The owner of a clockwork toy winds it with a loose key. This part is the shank between the motor and the finger grip.

- Motor end: a 2.8 mm square steel shaft, 10 mm long with a 0.7 mm point, up to a round shoulder. The shaft's tip lies 2 mm inside the toy's side wall.
- The shank passes through a 7 mm hole in that wall and turns in it freely.
- The toy's shoulder fitting stands out furthest, 18.3 mm from the shaft's shoulder. The grip has to turn outside it.
- Grip: a flat steel plate 0.8 mm thick, 4.6 mm wide where it starts, to be welded on in line with the shank.
- Torque: 64 N mm by hand.
- It slides on and off by hand for the toy's whole life, and must not rust from fingers.
- 50,000 a year.

A square socket can be folded from flat sheet, with no drilling or broaching. The blank is 0.8 mm DC01, stamped and bent four times round a 2.95 mm square, which leaves 0.15 mm of play on the shaft.

The seam stays open. As an open section, with 13 mm of wall round the square, it sees 3 x 64 / (13 x 0.8²) = 23 MPa, so there is no need to weld it. Outside it is 4.55 mm square with round corners, about 5.4 mm across them, and turns freely in the 7 mm hole.

From mouth to grip it measures 22 mm. With the mouth against the shaft's shoulder, the grip starts 3.7 mm outside the shoulder fitting.

Beyond that, the walls run on for 2.5 mm as a fork: two opposite 0.85 mm notches that take the grip's plate and hold it in line for welding. Zinc plating follows the weld, so the joint is covered too.

The model, in build123d:

```python
"""Key stem."""

from math import cos, radians, sin
from build123d import *

K_FACTOR = 0.38


def polar(radius, angle, about=(0, 0)):
    return about[0] + radius * cos(radians(angle)), about[1] + radius * sin(radians(angle))


SLIDE = 0.05
SQUARE = 2.8
KEY_T, KEY_BEND, KEY_PLAY, KEY_STEM, FORK_L = 0.8, 0.4, 0.15, 22, 2.5  # stem and bow are two pieces, as no folded neck bears the torque


def allowance(t, angle, radius):
    return radians(abs(angle)) * (radius + K_FACTOR * t)


def folded(flat, t, base, bends):
    """Folds a flat blank. A bend is (from, to, angle, inside radius); what lies left of its line turns up."""
    lines = []
    for start, end, angle, radius in bends:
        along, width = Vector(end) - Vector(start), allowance(t, angle, radius)
        frame = Plane((Vector(start) + Vector(end)) / 2, x_dir=along.normalized(), z_dir=(0, 0, 1))
        lines.append((frame, Face.make_rect(along.length, width, frame), width, angle, radius))
    blank = flat.faces()[0]
    panels = blank.cut(*[line[1] for line in lines]).faces() if lines else [blank]
    holding = lambda point: next(p for p in panels if p.is_inside(point))
    todo, solids = [(holding(Vector(base)), Location())], []
    while todo:
        panel, place = todo.pop()
        solids.append(Solid.extrude(panel, (0, 0, t)).moved(place))
        for frame, zone, width, angle, radius in lines:
            spans = [frame.to_local_coords(f).bounding_box() for f in ShapeList(blank.intersect(zone).faces())]
            if not panel.is_inside(frame.from_local_coords((spans[0].center().X, -width / 2 - 0.01, 0))):
                continue
            pivot = Axis((0, -width / 2, t + radius if angle > 0 else -radius), (1 if angle > 0 else -1, 0, 0))
            for span in spans:
                section = Face.make_rect(span.size.X, t, Plane((span.center().X, -width / 2, t / 2), x_dir=(1, 0, 0), z_dir=(0, -1, 0)))
                solids.append(Solid.revolve(section, abs(angle), pivot).moved(place * frame.location))
            turn = Pos(pivot.position) * Rot(angle, 0, 0) * Pos(-pivot.position) * Pos(0, -width, 0)
            child = holding(frame.from_local_coords((spans[0].center().X, width / 2 + 0.01, 0)))
            todo.append((child, place * frame.location * turn * frame.location.inverse()))
    return solids[0].fuse(*solids[1:], tol=1e-5).clean() if lines else solids[0]


def bend_line(at, heading, width, t, angle, radius):
    """The bend of a tab or flange that points along `heading` and starts to curve at `at`."""
    middle = polar(allowance(t, angle, radius) / 2, heading, at)
    return polar(width / 2, heading + 90, middle), polar(width / 2, heading - 90, middle), angle, radius


SOCKET = SQUARE + KEY_PLAY


def key_stem_blank():
    """It lies along -x and folds into a square socket over the winding square; two notches make a fork for the bow. The grip starts at x = 0; the mouth, which meets the shaft's shoulder, is at x = -22."""
    quarter, flat = allowance(KEY_T, 90, KEY_BEND), SOCKET - 2 * KEY_BEND
    length, middle = KEY_STEM + FORK_L, (FORK_L - KEY_STEM) / 2
    with BuildSketch() as blank:
        with Locations((middle, 0)):
            RectangleRounded(length, 4 * (flat + quarter) - 0.1, 0.4)
        with GridLocations(0, 2 * (flat + quarter), 1, 2):
            Rectangle(2 * FORK_L, KEY_T + SLIDE, align=(Align.MIN, Align.CENTER), mode=Mode.SUBTRACT)
    bends = [bend_line((middle, s * y), s * 90, length, KEY_T, 90, KEY_BEND) for y in (1.5 * flat + quarter, flat / 2) for s in (1, -1)]
    return blank.sketch, KEY_T, (middle, 0), bends


with BuildPart() as stem:
    add(folded(*key_stem_blank()))

result = stem.part
```
